An air probe stands upright in a window in a robot's sloping 3 mm steel shell, and a pocket behind the window must hold it and keep hose water out of the shell. Measured back from the window's lower edge, the window is 57 mm wide and runs 83 mm, climbing at 42.6°; the probe's axis is 47 mm back, in the middle. The probe has an M12 thread with a nut below, is 22 mm across and stands 72 mm above its seat. A flat plate, welded on later, closes one side of the pocket, and the pocket is welded to the shell; it needs a drain that can be shut with an M4 screw. 60 a year.

Water that enters the window has to stay in the pocket, so its walls must lie outside the window's edges. The back wall's inner face is 87 mm from the lower edge, 4 mm beyond the window, and the pocket is 62 mm wide inside for the 57 mm opening.

Back, floor and one side are folded from one piece of 3 mm mild steel, which welds to the shell. With the other side left open, the probe's hole and both bends stay easy to reach. Folding leaves the seam between floor and folded side open, with a hole about 4 mm wide where it reaches the two bends, and water on the floor would run through them into the shell. Both are welded shut, watertight, before the pocket goes into the shell. The side's upper edge is cut to the shell's slope, but the bend between side and back ends short of it, and leaves a gap up to 3 mm wide under the shell. The weld to the shell fills that gap too.

The floor lies 6 mm below the window's lower edge, so the probe's head stands out in the open air. It has a 12.5 mm hole for the probe and a tapped M4 drain near the front.

The part in CadQuery (millimetres):

```python
"""Probe pocket. X starts in the window's middle; Y runs back and Z up from the robot's origin, so the window's lower edge is at Y -567, Z 631.7.
Points on the slope are (y, z); the drain is (x, y)."""

import math
import cadquery as cq

SHEET, BEND = 3, 3  # the shell's steel and its inside bend radius
SLOPE_TOP = (-459, 731)
SLOPE_KNEE = (-608, 594)
WINDOW_WIDTH = 57
WINDOW_Y = (-567, -484)
PROBE_Y = -520
POCKET_DRAIN = (20, -556)
SEAM = 0.2  # open gap between floor and side


def between(a, b, k, value):
    """The point on the line from a to b whose coordinate k has this value."""
    f = (value - a[k]) / (b[k] - a[k])
    return tuple(p + f * (q - p) for p, q in zip(a, b))


def on_slope(y):
    return between(SLOPE_TOP, SLOPE_KNEE, 0, y)


SLOPE_ANGLE = math.atan2(SLOPE_TOP[1] - SLOPE_KNEE[1], SLOPE_TOP[0] - SLOPE_KNEE[0])


def under_slope(y):
    return y, on_slope(y)[1] - SHEET / math.cos(SLOPE_ANGLE) - 0.1


POCKET_FLOOR = under_slope(WINDOW_Y[0] - 2)[1]
POCKET_HALF, POCKET_BACK = WINDOW_WIDTH / 2 + SHEET + 1, WINDOW_Y[1] + 7
POCKET = [(POCKET_BACK, under_slope(POCKET_BACK - SHEET)[1]), (POCKET_BACK, POCKET_FLOOR - SHEET), (WINDOW_Y[0] - 2, POCKET_FLOOR - SHEET),
          under_slope(WINDOW_Y[0] + 2), under_slope(POCKET_BACK - 12)]

# the bends' centre lines
BEND_X = -POCKET_HALF + SHEET + BEND
BEND_Y = POCKET_BACK - SHEET - BEND
BEND_Z = POCKET_FLOOR + BEND

front, top = POCKET[2][0], POCKET[0][1]
side_top = between(POCKET[4], POCKET[0], 0, BEND_Y)
side_bottom = POCKET_FLOOR + SEAM

# floor and back, bent from one strip
pocket = (
    cq.Workplane("YZ", origin=(BEND_X, 0, 0))
    .moveTo(front, POCKET_FLOOR - SHEET)
    .lineTo(BEND_Y, POCKET_FLOOR - SHEET)
    .tangentArcPoint((POCKET_BACK, BEND_Z), relative=False)
    .lineTo(POCKET_BACK, top)
    .lineTo(POCKET_BACK - SHEET, top)
    .lineTo(POCKET_BACK - SHEET, BEND_Z)
    .tangentArcPoint((BEND_Y, POCKET_FLOOR), relative=False)
    .lineTo(front, POCKET_FLOOR)
    .close()
    .extrude(POCKET_HALF - BEND_X)
)

# the floor reaches past the bend, up to the seam
floor_edge = cq.Workplane("XY", origin=(-POCKET_HALF + SHEET + SEAM, front, POCKET_FLOOR - SHEET)).box(
    BEND - SEAM, BEND_Y - front, SHEET, centered=False
)

side = (
    cq.Workplane("YZ", origin=(-POCKET_HALF, 0, 0))
    .polyline([side_top, (BEND_Y, side_bottom), between(POCKET[2], POCKET[3], 1, side_bottom), POCKET[3], POCKET[4]])
    .close()
    .extrude(SHEET)
)

side_bend = (
    cq.Workplane("YZ", origin=(BEND_X, BEND_Y, 0))
    .polyline([(BEND, BEND_Z), (BEND + SHEET, BEND_Z), (BEND + SHEET, side_top[1]), (BEND, side_top[1])])
    .close()
    .revolve(90, (0, 0, 0), (0, 1, 0))
)

# the seam between floor and side, and the hole at its end, are welded shut
pocket = pocket.union(floor_edge).union(side_bend).union(side)

pocket = (
    pocket.copyWorkplane(cq.Workplane("XY", origin=(0, 0, POCKET_FLOOR)))
    .pushPoints([(0, PROBE_Y)])
    .hole(12.5, SHEET)
    .pushPoints([POCKET_DRAIN])
    .hole(4, SHEET)  # M4
)

result = pocket
```
